At 8,000 a year, this insulating housing sits on a tower of a gel tank's lid and surrounds a live 4 mm socket, at up to 600 V, that a 12 mm test finger must not reach from below. With the tower's top as datum, its bore there is 13.2 mm; the socket, 6 mm outside, has its mouth 4 mm down, and hangs in a soft boot whose 11.8 mm stub ends 3 mm up and whose flange begins 11 mm up, held by the tips of two M2.5 x 6 nylon screws 6.5 mm up, in slots 4 mm wide whose floors lie 3.6 mm from its axis, with about 0.7 mm of float wanted all round. A pin 3.6 mm thick, 4.3 mm over its bowed spring, with a 1 mm point, comes from below up to 2 mm off centre, and its shoulder stops 10.5 mm below the datum.

Live metal at 600 V asks for a flame-retardant grade, here black polycarbonate, moulded in a straight pull. A 13.1 mm spigot, 3 mm long, is cemented in the tower, and the collar above it is 10.5 mm high.

A shroud reaches 10 mm down, just short of the pin's shoulder, so the socket's mouth lies 6 mm inside. Its throat is 5.2 mm: wide for the pin, far too narrow for a finger. Below the throat a funnel opens to 8 mm and catches the 1 mm point up to 3.5 mm off centre. The rooms leave space for the float: 13.4 mm at the top for the boot's stub, and 7.8 mm for the socket. The collar's wall is about 3 mm thick and is tapped M2.5 on two sides for the nylon screws. Each screw has a 0.5 mm nylon washer under its head, for the float along the screws: with the heads straight on the collar, 9.75 mm from the axis, the tips would end at 3.75 mm, only 0.15 mm from the floors of the boot's slots. With the washers they end at 4.25 mm; that gives 0.65 mm, and still leaves each tip at least 1 mm deep in the stub.

The part in OpenSCAD (millimetres):

```openscad
// Jack body.

$fn = 96;

DRAFT = 1;
SLOPE = tan(DRAFT);
NYLON_D = 2.5;
NYLON_Z = 6.5;
CHAMFER = 0.5;

JACK_D = 19.6;
JACK_H = 10.5;
SPIGOT_D = 13.1;
SPIGOT_L = 3;
SHROUD_D = 10.4;
SHROUD_L = 10;

JACK_BORE = 13.4;
JACK_FLOOR = 2.2;
SOCKET_ROOM = 7.8;
SOCKET_Z = -4;
THROAT_D = 5.2;
FUNNEL_D = 8;
FUNNEL_L = 5;

tapped = true;
eps = 0.01;

// A round boss or core pin that narrows downwards from its root at z = 0.
// lead carries the same taper on above the root.
module post(d, height, lead = 0) {
    translate([0, 0, -height])
        cylinder(r1 = d / 2 - height * SLOPE, r2 = d / 2 + lead * SLOPE, h = height + lead);
}

module spigot() {
    rotate_extrude()
        polygon([
            [0, -SPIGOT_L],
            [SPIGOT_D / 2 - CHAMFER, -SPIGOT_L],
            [SPIGOT_D / 2, -SPIGOT_L + CHAMFER],
            [SPIGOT_D / 2, eps],
            [0, eps]
        ]);
}

// The throat, open to the socket above and the funnel below
module throat() {
    flare = (FUNNEL_D - THROAT_D) / 2 / FUNNEL_L;
    rotate_extrude()
        polygon([
            [0, -SHROUD_L - eps],
            [FUNNEL_D / 2 + eps * flare, -SHROUD_L - eps],
            [THROAT_D / 2, -SHROUD_L + FUNNEL_L],
            [THROAT_D / 2, 0],
            [0, 0]
        ]);
}

// The black collar, its spigot in the tower, and the shroud.
module jack_hull() {
    translate([0, 0, JACK_H])
        post(JACK_D, JACK_H);
    spigot();
    post(SHROUD_D, SHROUD_L);
}

difference() {
    jack_hull();

    // Rooms for the boot and the socket, and the throat between socket and funnel
    translate([0, 0, JACK_H])
        post(JACK_BORE, JACK_H - JACK_FLOOR, eps);
    translate([0, 0, JACK_FLOOR])
        post(SOCKET_ROOM, JACK_FLOOR - SOCKET_Z + 0.5, eps);
    throat();

    // M2.5 for the nylon screws; a 0.5 washer under each head gives the boot its float
    if (tapped)
        translate([0, 0, NYLON_Z])
            rotate([90, 0, 0])
                cylinder(d = NYLON_D, h = JACK_D, center = true);
}
```
